Two thousand times a year, an ultra-high-vacuum port needs a passage from its sealing insert to the chamber wall. Taking the flange's sealing face as datum, the insert, in 304L, offers a socket 41 mm across with its floor at 5.3 mm and its mouth at 7.7 mm, and its bore will be cut to suit this part; the chamber, in austenitic stainless steel, starts at 57 mm and is prepared for 1 5/8 inch tube (41.275 mm, ±0.25 mm as supplied). A loose ring with a 43 mm bore must slide along the outside, the passage may not fall below 37 mm, and the part sees 1 bar from outside, a 100 N pull along its axis, and -196 to 450 °C.

Stock 304L tube already has the chamber's diameter and welds to both neighbours, so I saw it and face it to 57 - 5.3 = 51.7 mm. A 1.6 mm wall leaves a 38.075 mm bore. The loads are slight: in the turned end, the thinnest place, 1 bar gives 0.1 × 40.9 / 2.825 = 1.4 MPa, and the pull gives 100 / 175 = 0.6 MPa.

Tube as supplied is too large for the socket and varies by 0.5 mm. I turn a spigot of 40.9 mm on one end, which has 0.1 mm of play and still cleans up on the smallest tube, 41.025 mm. It is 3 mm long for a socket 2.4 mm deep, so the sloped run-out stays outside and the end face seats.

The bore's edge at the spigot stays square, to close up against the insert for a seam without filler. The other edges at the two ends are broken by 0.2 mm. The largest tube, 41.525 mm, still passes the ring.

The part in CadQuery (millimetres):

```python
"""Tube. Faced and deburred; the bore's lower edge stays square for the weld.

Z counts from the spigot's end face, which sits 5.3 mm from the flange's sealing face, towards the chamber.
"""

import cadquery as cq

TUBE_D = 41.275
TUBE_WALL = 1.6  # as stocked; the insert's bore follows it
LENGTH = 57  # sealing face to weld end
TUBE_SEAT = 5.3  # sealing face to the socket's floor
SOCKET_D = 41  # under the smallest stock tube, so that the spigot cleans up
SOCKET_PLAY = 0.1  # on the diameter
SPIGOT_L = 3
SPIGOT_RUN_OUT = 0.5
SPIGOT_D = SOCKET_D - SOCKET_PLAY
TUBE_L = LENGTH - TUBE_SEAT
BORE = TUBE_D - 2 * TUBE_WALL
EDGE_BREAK = 0.2

tube = (
    cq.Workplane("XZ")
    .polyline([
        (BORE / 2, 0),
        # Turned spigot that centres the tube in the socket
        (SPIGOT_D / 2, 0),
        (SPIGOT_D / 2, SPIGOT_L),
        (TUBE_D / 2, SPIGOT_L + SPIGOT_RUN_OUT),
        (TUBE_D / 2, TUBE_L),
        (BORE / 2, TUBE_L),
    ])
    .close()
    .revolve(360, (0, 0, 0), (0, 1, 0))
)
tube = tube.faces(">Z").edges().chamfer(EDGE_BREAK)
tube = tube.faces("<Z").edges(cq.selectors.RadiusNthSelector(-1)).chamfer(EDGE_BREAK)

result = tube
```
